Customers lead their own gripper hoses, in a pack 48 mm across, up the outside of our robot's lower arm. This plate holds the pack about halfway up.

It screws to a milled pad on the arm's front, 36 mm high, with two M6 threads 100 mm apart on a level line. Above and below the pad the rough casting stands up to 2 mm proud of it. A bought tie base, 30 x 22 mm with one M4 screw, goes on the centre line, 76 mm below the M6 screws. The hoses must run at least 20 mm clear of the painted casting.

Expect tugs of 100 N as the arm swings. Customers add and remove the tie base themselves, with the plate in place. No sharp edges toward the hoses. We need 300 a year.

The plate is a shallow valley: a 22 high foot on the pad, then a wing above and below, each raised by two opposite 60 degree bends. The wings' outer faces stand 24.8 off the pad, which keeps the hoses clear and lets the plate pass over the proud casting. The M6 heads lie down in the valley.

It is 3 mm S355, laser cut and bent. A 100 N tug at the tie base, 65 from the foot's edge, gives 6.5 N m on a 174 wide section, only 25 MPa. The far edge of each wing turns back 12 toward the arm, which stiffens it and gives the hoses a rounded edge.

The M4 thread is a pressed-in clinch nut: 3 mm of sheet holds few threads, and the back can't be reached once the plate is on. The lower wing is 68 long to take the tie base; the upper is 56.

CAD program (FreeCAD, mm):

```python
"""Upper plate, drawn where it sits on the lower arm: the origin is on the shoulder axis, in the robot's middle plane, and z runs up the arm.
The pad's face lies at y = -288, the M6 screws at z = 540, and the hoses run on the -y side."""

import math
import FreeCAD as App
import Part
from FreeCAD import Vector

CLEARANCE = 6.6  # M6 screws
CLINCH = 5.4  # M4 clinch nut
NEAR = Vector(0, -1, 0)  # looks to -y, out of the pad and away from the arm
PLATE_THICK, PLATE_HALF = 3, 87
PLATE_RADIUS = PLATE_THICK  # inside the bends
UPPER_PLATE_Z = 540
UPPER_PLATE_SEAT = 288
PLATE_WEB, PLATE_ANGLE, PLATE_LIP = 20, 60, 12
PLATE_RISE = PLATE_WEB * math.sin(math.radians(PLATE_ANGLE)) + 3 * PLATE_THICK * (1 - math.cos(math.radians(PLATE_ANGLE)))
UPPER_TIE_Z = 464


def fold(at, along, *walls):
    """The section's edges from a bend at the pad's edge to the lip's end, one (angle, length) a bend and the wall after it."""
    out = NEAR
    axis = along.cross(out)
    edges = []
    for angle, length in walls:
        centre = at + out * (PLATE_THICK + PLATE_RADIUS if angle > 0 else -PLATE_RADIUS)
        half, full = App.Rotation(axis, angle / 2), App.Rotation(axis, angle)
        for p in (at, at + out * PLATE_THICK):
            arm = p - centre
            edges.append(Part.Arc(p, centre + half.multVec(arm), centre + full.multVec(arm)).toShape())
        at = centre + full.multVec(at - centre)
        along, out = full.multVec(along), full.multVec(out)
        end = at + along * length
        for rise in (0, PLATE_THICK):
            edges.append(Part.LineSegment(at + out * rise, end + out * rise).toShape())
        at = end
    edges.append(Part.LineSegment(at, at + out * PLATE_THICK).toShape())
    return edges


# The section, at the plate's -x side
low = Vector(-PLATE_HALF, -UPPER_PLATE_SEAT, UPPER_PLATE_Z - 11)
high = Vector(-PLATE_HALF, -UPPER_PLATE_SEAT, UPPER_PLATE_Z + 11)
edges = [Part.LineSegment(low + NEAR * rise, high + NEAR * rise).toShape() for rise in (0, PLATE_THICK)]
edges += fold(low, Vector(0, 0, -1), (PLATE_ANGLE, PLATE_WEB), (-PLATE_ANGLE, 68), (-90, PLATE_LIP))
edges += fold(high, Vector(0, 0, 1), (PLATE_ANGLE, PLATE_WEB), (-PLATE_ANGLE, 56), (-90, PLATE_LIP))
section = Part.Wire(Part.sortEdges(edges)[0])
plate = Part.Face(section).extrude(Vector(2 * PLATE_HALF, 0, 0))

# The lips' free corners: the only edges as long as the sheet is thick
corners = [e for e in plate.Edges if abs(e.Length - PLATE_THICK) < 0.01]
plate = plate.makeFillet(3, corners)

holes = [Part.makeCylinder(CLEARANCE / 2, PLATE_THICK, Vector(x, -UPPER_PLATE_SEAT, UPPER_PLATE_Z), NEAR) for x in (-50, 50)]
holes.append(Part.makeCylinder(CLINCH / 2, PLATE_THICK, Vector(0, -UPPER_PLATE_SEAT - PLATE_RISE, UPPER_TIE_Z), NEAR))

result = plate.cut(holes)
Part.show(result)
```
